- Function: cut through the insulation of one wire as it is punched down, grip its copper and carry 0.3 A to a circuit board.
- Copper: solid, 0.40 to 0.51 mm; or stranded, with strands from 0.16 mm. Insulation 0.9 to 1.45 mm across.
- Datum: the board's top. The wire comes to rest on a plastic floor 4.2 above it and runs square to the contact.
- The plastic block has a pocket 2.6 long at that floor, about 2.67 long near the board, with ends 0.5 wide. The contact enters from below and must hold there by itself. The block is 10.7 high, and contacts follow each other every 3.81.
- Board: 1.6 thick, hole 1.1, wave soldered.
- The punch blow, up to 150 N, should reach the board through the block and the contacts rather than the solder. The block stands on the board with a rim 0.6 wide along each side, under the ledge where the tool cuts the wire; between the rims it is 0.4 clear.
- Dry indoor air. 3.84 million a year.

Millions of small flat springs mean a progressive die and strip: phosphor bronze, 0.35 thick, tin plated for solder and wire.

The slit is 0.28 wide, 0.8 of the thickness, which a punch can still pierce. Two 0.16 strands side by side measure 0.32, so even fine stranded wire is squeezed, though only with 0.02 × 120 = 2.4 N. That is the weak case.

The arms taper from about 0.95 wide at the root to 0.66 at the waist, which spreads the bending. Each has a stiffness of about 120 N/mm. A 0.51 wire opens it 0.115, for 14 N at most. At the root that would be 14 × 3 / 0.053 = 790 MPa, more than the strip bears, so arm and copper both yield a little. The lasting force is to be tested.

Barbs 2.8 across bite into the pocket. A heel 1.7 wide stands on the board beside the 0.8 tail. Past the 1.1 hole it bears on only 2 × 0.3 × 0.35 = 0.21 mm², where the whole blow would press with 710 MPa; FR4 bears about 400, or 84 N here. But the contact feels only the wire's way through the slit: about 2 × 14 × 0.4 = 11 N of friction, and some more to part the insulation. The wire then lands on the plastic floor, and the block's rims take the rest of the blow.

The model, in CadQuery:

```python
"""IDC contact."""

from math import dist
import cadquery as cq

BARB, BARB_L = 0.05, 0.6  # each barb stands 2 * BARB proud of the edge above it; BARB_L is the height of its ramp
PLINTH_H = 4.2
SOLE_GAP = (6, 0.4)
BLADE_T, BLADE_W, BLADE_WAIST, BLADE_TOP, BLADE_H = 0.35, 2.7, 1.6, 2.1, 8  # tapered arms of spring-temper bronze, 120 N/mm each
BLADE_HEEL, BLADE_TAIL = 1.7, (0.8, 2.6)
SLIT, SLIT_ROOT, SLIT_EYE, SLIT_MOUTH = 0.28, 1.2, (0.8, 4), (0.8, 1.1)


def mirrored(half):
    """An outline from its right half."""
    return half + [(-x, *rest) for x, *rest in reversed(half)]


def rounded(corners, thickness):
    """A plate centred on the XZ plane from its corners, (x, z) or (x, z, radius)."""
    plate = (
        cq.Workplane("XZ")
        .workplane(offset=-thickness / 2)
        .polyline([c[:2] for c in corners])
        .close()
        .extrude(thickness)
    )
    for radius in sorted({c[2] for c in corners if len(c) > 2}):
        spots = [c[:2] for c in corners if c[2:] == (radius,)]
        plate = (
            plate.edges("|Y")
            .filter(lambda e: any(dist((e.Center().x, e.Center().z), s) < 0.001 for s in spots))
            .fillet(radius)
        )
    return plate


def blade_outline():
    """The slotted blade's right edge and the right side of its slit, from the tail's tip to the slit's root. Its heel stands on the board."""
    (tail_w, tail_l), (mouth_x, mouth_h), (eye_w, eye_z), side = BLADE_TAIL, SLIT_MOUTH, SLIT_EYE, BLADE_W / 2 - BARB
    edge = [(tail_w / 4, -tail_l), (tail_w / 2, 0.5 - tail_l), (tail_w / 2, 0, 0.1), (BLADE_HEEL / 2, 0), (side + 2 * BARB, SOLE_GAP[1]),
            (side + 2 * BARB, SLIT_ROOT), (side, SLIT_ROOT + BARB_L), (BLADE_WAIST / 2, PLINTH_H + 1), (BLADE_TOP / 2, BLADE_H, 0.1)]
    return edge, [(mouth_x, BLADE_H), (SLIT / 2, BLADE_H - mouth_h, 0.5), (SLIT / 2, eye_z), (eye_w / 2, SLIT_ROOT, 0.33)]


edge, slit = blade_outline()
blade = rounded(mirrored(edge + slit), BLADE_T)

result = blade
```
